- Column-side wall of a conveyor's discharge frame, inner face 235.2 mm from the belt's centreline.
- Datum (y, z): end of the spiral, belt surface.
- Inside: UCFL 206 bearing at (812, -99.7), M14 bolts 117 apart, level. Cross members, M8: y 55, z -85/-116; y 340 and 682, z -41/-72. Nose cover, M8: y 936, z -100/-185.
- Outside: column tie, M10: y -16 and 226, z -100/-132; its end plate covers y -32 to 242, z -148 to -45. Return channel below z -215, M8: y 871 and 945, z -232. Roller clip, M6: (430, -140).
- Skirt feet rest at z -21, 196 to 238 from the centreline, level beyond y 320, falling 44 back to the spiral. M6 at 214: y 59, 266, 375, 681.
- Roller jacks, M8, 255 from the centreline: y 898 and 937, standing at z -66.
- Guide brackets, M10: (717, 488, 626; -40), (276, -54), (176, -85/-132), (626, -104).
- Bearing load: half the chain's 2460 N. 400 a year.

Nearly everything at the discharge bolts to this wall, so hole positions matter more than strength. Laser-cut 4.76 mm S235 brings most holes in place, and bends supply the seats. Seven holes come within 4 to 6 mm of a bend, nearer than the 2 x 4.76 = 9.5 mm that keeps them round: the guide brackets' at z = -40, the cross members' at z = -41 and the jacks'. These are lasered small and drilled to size after bending. The bearing's 1.2 kN presses on its two bolt holes with only 1200 / (2 x 14 x 4.76) = 9 N/mm².

The skirt's seat is a 44 mm flange turned inward. Its line kinks at y = 320, which one straight bend cannot follow, so there are two flanges with a 6 mm gap between them.

The roller jacks stand outside the wall. Their shelf is therefore bent the other way, 39 mm outward, with its top at z = -66.

Toward the spiral the plate runs on to y = -32, which leaves 16 mm beyond the column tie's first screws. At the other end a tongue 98 mm wide hangs down to z = -280. It slips 65 mm into the return channel and is tapped M8, so those screws go in from outside.

Two of the guide brackets' holes cannot stand at the brief's y = 176. There they would lie behind the column tie's end plate, 66 mm inside its edge, and no bracket could be bolted on. This pair is therefore at y = 390, still at z = -85 and -132, where both faces are free. The guide rail's designer is asked to set that bracket 214 mm further from the spiral.

The part in build123d (millimetres):

```python
"""Head inner plate."""

from math import acos, atan, degrees, hypot, pi, sin, tan
from build123d import *

GA12 = 2.66
GA11 = 3.04
PLATE = 4.76
HEAVY_BEND_R = 8  # inside radius of bends in plate over 6
CLEAR = {6: 6.6, 8: 9, 10: 11, 12: 13.5, 14: 14.5, 16: 18}
BELT_R = 650
DISCHARGE_Z = 3454
CHAIN_PITCH = 19.05
TEETH = 22
WRAP_R = TEETH * CHAIN_PITCH / (2 * pi)
DECK_Z = 33
SHAFT_DROP = DECK_Z + WRAP_R
FRAME_X = 240
FLANGE_X = 196
INSIDE_X = FRAME_X - PLATE
HEAD_Y = 812
NOSE_L = 148
KINK_Y = 320
HEAD_FALL = -44
STRIP_Z = -16.5
STRIP_T = 2
STRIP_SCREW_X = 214
STRIP_SHORT = 75
RAMP_STRIP_L, LEVEL_STRIP_L, STRIP_SCREW_END = 312, 410, 52
EDGE_Z = STRIP_Z - STRIP_T - GA12
HEAD_DEPTH, HEAD_HEEL, HEAD_CHIN = -152, -180, -213
GUIDE_HOLES = [(717, -40), (488, -40), (276, -54)]  # for guide rail brackets
INNER_GUIDE_HOLES, OUTER_GUIDE_HOLES = [(626, -40), (626, -104), (390, -85), (390, -132)], [(176, -85), (176, -132)]  # the inner pair at 390 clears the column tie's end plate
CROSS_SCREW_Y = 55
CROSS_SCREW_Z = (-41, -72)
CROSS_Y = (340, 682)
BOX_Y = 105
BOX_SCREW_Y = 121
BOX_SCREW_Z = (-100, -132)
BOX_MARGIN = 16
LIFT_SLOT_Y = 25
LIFT_SLOT_W = 32
UCFL_PITCH = 117
SHAFT_HOLE = 46
SMALL_ROLLER, LARGE_ROLLER = (30, 8, 86), (40, 11, 125)  # tube, hexagon axle, distance beyond the shaft
HOLDER_X = (236, 274)
SHELF_Y = 64
SHELF_Z = -66
JACK_X = sum(HOLDER_X) / 2
NOSE_SCREW_Y = 124
NOSE_SCREW_Z = (-100, -185)
SPARE_CLIP_Y = 430
SPARE_CLIP_Z = HEAD_DEPTH + 12
GEARBOX_X = -405
GEARBOX_FACE = 80
TORQUE_X = GEARBOX_X + GEARBOX_FACE
STOP_Y = -416
YOKE_X = TORQUE_X + 2
YOKE_BOLT_Y = (STOP_Y, -475)
YOKE_BOLT_Z = -40
SENSOR_SCREW_Y = (-180, -312)
SENSOR_SCREW_Z = 55
HEAD_CLIP_AT, CORNER_CLIP_AT = (90, -138), (317, 307)
CHANNEL_Z = (480, 2466, 3239)
CHANNEL_SCREW_Y = (871, 945)
TONGUE_Y, TONGUE_L, TONGUE_SCREW = (858, 956), 65, 17
X, Y, Z = Vector(1, 0, 0), Vector(0, 1, 0), Vector(0, 0, 1)
SIDES = (-1, 1)
UP = (Align.CENTER, Align.CENTER, Align.MIN)
CUT = Mode.SUBTRACT


def facing(point, way):
    """A place whose z points that way: a screw's head, a nut's free face."""
    way = Vector(way)
    return Plane(point, x_dir=X if abs(way.X) < 1e-9 else Z.cross(way), z_dir=way).location


def within(frame, places):
    return [frame * p for p in places]


HEAD = Pos(-BELT_R, 0, DISCHARGE_Z)
CORNER = Pos(-BELT_R, 0, 0)
DRIVE = HEAD * Pos(0, HEAD_Y, -SHAFT_DROP)
BOX_SCREWS = [facing((INSIDE_X, BOX_Y + s * BOX_SCREW_Y, z), -X) for s in SIDES for z in BOX_SCREW_Z]
LEVEL_CROSS = [Pos(0, y + CROSS_SCREW_Y, 0) * Rot(0, 0, 180) for y in CROSS_Y]
HEAD_CROSS = [Pos(0, 0, HEAD_FALL), *LEVEL_CROSS]


def cross_screws(members, side):
    return [at * facing((s * FRAME_X, CROSS_SCREW_Y, z), s * X) for at in members for s in SIDES for z in CROSS_SCREW_Z if (at * Pos(s, 0, 0)).position.X * side > 0]


def strip_places(climb, side):
    """The level and the sloping wear strip, each by the middle of its row of screws."""
    kink = Pos(side * STRIP_SCREW_X, KINK_Y, EDGE_Z)
    top = Pos(0, 0, STRIP_Z - EDGE_Z) * Rot(0, 0, 90 - 90 * side)
    return [kink * Pos(0, 3 + LEVEL_STRIP_L / 2, 0) * top, kink * Rot(-degrees(atan(climb / KINK_Y)), 0, 0) * Pos(0, -3 - RAMP_STRIP_L / 2, 0) * top]


def strip_screws(climb, side):
    return [at * Pos(0, s * (length / 2 - STRIP_SCREW_END), 0) for at, length in zip(strip_places(climb, side), (LEVEL_STRIP_L, RAMP_STRIP_L)) for s in SIDES]


def bearing_bolts(side):
    return [facing((side * FRAME_X, s * UCFL_PITCH / 2, 0), side * X) for s in SIDES]


def nose_screws(side, y=NOSE_SCREW_Y, x=FRAME_X):
    return [facing((side * x, y, SHAFT_DROP + z), side * X) for z in NOSE_SCREW_Z]


def jack_screw(side, roller, z):
    return Pos(side * JACK_X, roller[2], SHAFT_DROP + z)


SPARE_CLIPS = [HEAD * Plane((x, SPARE_CLIP_Y, SPARE_CLIP_Z), x_dir=-Y, z_dir=X).location for x in (-INSIDE_X, FRAME_X)]
YOKE_BOLTS = [facing((YOKE_X, y, z), -X) for y, z in (*[(y, YOKE_BOLT_Z) for y in YOKE_BOLT_Y], (CROSS_Y[0] - HEAD_Y, SHAFT_DROP + CROSS_SCREW_Z[0]))]
SENSOR_BRACKET_SCREWS = [facing((-FRAME_X - GA11, y, SENSOR_SCREW_Z), -X) for y in SENSOR_SCREW_Y]
CABLE_CLIPS = [Plane(at.position, x_dir=Y, z_dir=-X).location for at in (HEAD * Pos(-FRAME_X, *HEAD_CLIP_AT), CORNER * Pos(-FRAME_X, *CORNER_CLIP_AT))]
CHANNEL_X = FRAME_X + GA12


def tongue_screws(side, z):
    return [facing((side * CHANNEL_X, y, z), side * X) for y in CHANNEL_SCREW_Y]


TONGUE_SCREW_Z = (CHANNEL_Z[0] + TONGUE_SCREW, CHANNEL_Z[2] - TONGUE_SCREW)


def outline(points):
    """A face through corners (u, v) or rounded corners (u, v, radius)."""
    corners, runs = [Vector(*p[:2]) for p in points], []
    for k, p in enumerate(points):
        here = corners[k]
        if len(p) == 2:
            runs.append([here])
            continue
        back, on = (corners[k - 1] - here).normalized(), (corners[(k + 1) % len(points)] - here).normalized()
        half = acos(back.dot(on)) / 2
        runs.append([here + back * (p[2] / tan(half)), here + (back + on).normalized() * (p[2] / sin(half) - p[2]), here + on * (p[2] / tan(half))])
    edges = []
    for run, following in zip(runs, runs[1:] + runs[:1]):
        if len(run) == 3:
            edges.append(Edge.make_three_point_arc(*run))
        if (run[-1] - following[0]).length > 1e-6:
            edges.append(Edge.make_line(run[-1], following[0]))
    return Face(Wire(edges))


def bend_radius(t):
    return t if t < 6 else HEAVY_BEND_R


def bent(line, t):
    """Corners of a sheet's section along its middle line; a bend has the usual inside radius unless its point gives one."""
    points = [Vector(*p[:2]) for p in line]
    ways = [(b - a).normalized() for a, b in zip(points, points[1:])]
    faces = {1: [], -1: []}
    for given, point, before, after in zip(line, points, ways[:1] + ways, ways + ways[-1:]):
        across, turn = Z.cross(before + after) / (1 + before.dot(after)), before.cross(after).Z
        for side, face in faces.items():
            corner = point + across * (side * t / 2)
            radius = (given[2] if len(given) == 3 else bend_radius(t)) + t * (turn * side < 0)
            face.append((corner.X, corner.Y, radius) if abs(turn) > 1e-6 else (corner.X, corner.Y))
    return faces[1] + faces[-1][::-1]


def prism(axis, points, start, end, mode=Mode.ADD):
    """Extrudes an outline along an axis; it is given in (y, z) for "x", (x, z) for "y" and (x, y) for "z"."""
    plane, way = {"x": (Plane.YZ, X), "y": (Plane.XZ, Y), "z": (Plane.XY, Z)}[axis]
    extrude(Pos(way * start) * (plane * outline(points)), abs(end - start), dir=way * (end - start), mode=mode)


def boss(places, d, height, mode=Mode.ADD):
    with Locations(*places):
        Cylinder(d / 2, height, align=UP, mode=mode)


def drill(places, d, depth=20):
    """Holes under the heads of screws."""
    boss([p * Pos(0, 0, -depth) for p in places], d, depth + 1, CUT)


def flange(start, end, out, turn, t, reach):
    """A flange bent square to a sheet. start to end is the outside corner line, out the way the sheet was heading,
    turn the way the flange goes, reach its outside length. The flat ends t and the bend's radius short of the line."""
    start, end = Vector(start), Vector(end)
    section = outline(bent([(-t - bend_radius(t), t / 2), (-t / 2, t / 2), (-t / 2, reach)], t))
    extrude(Plane(start, x_dir=out, z_dir=Vector(out).cross(turn)) * section, (end - start).length, dir=end - start)


def ramp_z(climb, y, below=0):
    """Height of the frame's sloping edge at y, or of a line so far below it."""
    return EDGE_Z + climb * (1 - y / KINK_Y) - below * hypot(1, climb / KINK_Y)


def edge_lines(climb, shaft_y):
    """The sloping and the level line on which a side plate's flange meets its skirt's: start, end, and the way up."""
    way = Vector(0, KINK_Y, -climb).normalized()
    kink = Vector(0, KINK_Y, EDGE_Z)
    return [(kink - way * (RAMP_STRIP_L + 4), kink - way * 3, X.cross(way)), (kink + Y * 3, Vector(0, shaft_y - STRIP_SHORT, EDGE_Z), Z)]


def edge_corners(climb, shaft_y, rise):
    return [((point + up * rise).Y, (point + up * rise).Z) for *ends, up in edge_lines(climb, shaft_y) for point in ends]


def side_plate(side, climb, shaft_y, members, rollers, underside):
    """What the four side plates share: flanges for the skirt, a shelf for the rollers' forks, the bearing's holes."""
    out, shelf = X * (side * FRAME_X), (shaft_y + SHELF_Y, underside[0][0])
    relief = shaft_y - STRIP_SHORT + PLATE
    nose = [(relief, EDGE_Z - 2 * PLATE), (relief, EDGE_Z), (shelf[0] - PLATE, EDGE_Z), (shelf[0] - PLATE, SHELF_Z - 2 * PLATE), (shelf[1], SHELF_Z - 2 * PLATE)]
    prism("x", edge_corners(climb, shaft_y, -2 * PLATE) + nose + underside, side * INSIDE_X, side * FRAME_X)
    for start, end, up in edge_lines(climb, shaft_y):
        flange(start + out, end + out, up, -side * X, PLATE, FRAME_X - FLANGE_X)
    flange((side * INSIDE_X, shelf[0], SHELF_Z), (side * INSIDE_X, shelf[1], SHELF_Z), Z, side * X, PLATE, HOLDER_X[1] - INSIDE_X)
    shaft = Pos(0, shaft_y, -SHAFT_DROP)
    drill([shaft * facing(out, side * X)], SHAFT_HOLE)
    drill(within(shaft, bearing_bolts(side)), CLEAR[14])  # UCFL 206
    drill([shaft * jack_screw(side, roller, SHELF_Z) for roller in rollers], CLEAR[8])
    drill(cross_screws(members, side), CLEAR[8])
    drill(strip_screws(climb, side), 6)


side = 1

tongue = CHANNEL_Z[2] - DISCHARGE_Z - TONGUE_L
underside = [(HEAD_Y + NOSE_L, HEAD_CHIN), (TONGUE_Y[1], HEAD_CHIN), (TONGUE_Y[1], tongue, 8), (TONGUE_Y[0], tongue, 8), (TONGUE_Y[0], HEAD_CHIN),
             (HEAD_Y, HEAD_CHIN, 10), (HEAD_Y - 100, HEAD_DEPTH, 20), (KINK_Y / 2, HEAD_DEPTH, 20), (KINK_Y / 8, HEAD_HEEL, 10)]
back = BOX_Y - BOX_SCREW_Y - BOX_MARGIN if side > 0 else 2
underside += [(back, HEAD_HEEL), (back, ramp_z(HEAD_FALL, min(back, 0), 2 * PLATE))]
with BuildPart() as p:
    side_plate(side, HEAD_FALL, HEAD_Y, HEAD_CROSS, (SMALL_ROLLER, LARGE_ROLLER), underside)
    drill(within(HEAD.inverse() * DRIVE, nose_screws(side)), CLEAR[8])
    drill(tongue_screws(side, TONGUE_SCREW_Z[1] - DISCHARGE_Z), 8)
    drill([facing((side * FRAME_X, y, z), side * X) for y, z in GUIDE_HOLES + (INNER_GUIDE_HOLES if side > 0 else OUTER_GUIDE_HOLES)], CLEAR[10])
    if side > 0:
        drill(BOX_SCREWS, CLEAR[10])
        drill(within(HEAD.inverse(), SPARE_CLIPS[1:]), 6)
    else:
        drill(within(HEAD.inverse() * DRIVE, YOKE_BOLTS[:2] + SENSOR_BRACKET_SCREWS), 8, 90)
        drill(within(HEAD.inverse(), SPARE_CLIPS[:1] + CABLE_CLIPS[:1]), 6)
        half = LIFT_SLOT_W / 2  # the drive shaft lifts out forward and upward, with all that is on it
        way_out = [(0, -half), (LIFT_SLOT_Y + half, -half, half), (LIFT_SLOT_Y + half, SHAFT_DROP), (LIFT_SLOT_Y - half, SHAFT_DROP), (LIFT_SLOT_Y - half, half), (0, half)]
        prism("x", [(HEAD_Y + y, z - SHAFT_DROP, *r) for y, z, *r in way_out], -INSIDE_X, -FRAME_X, CUT)

result = p.part
```
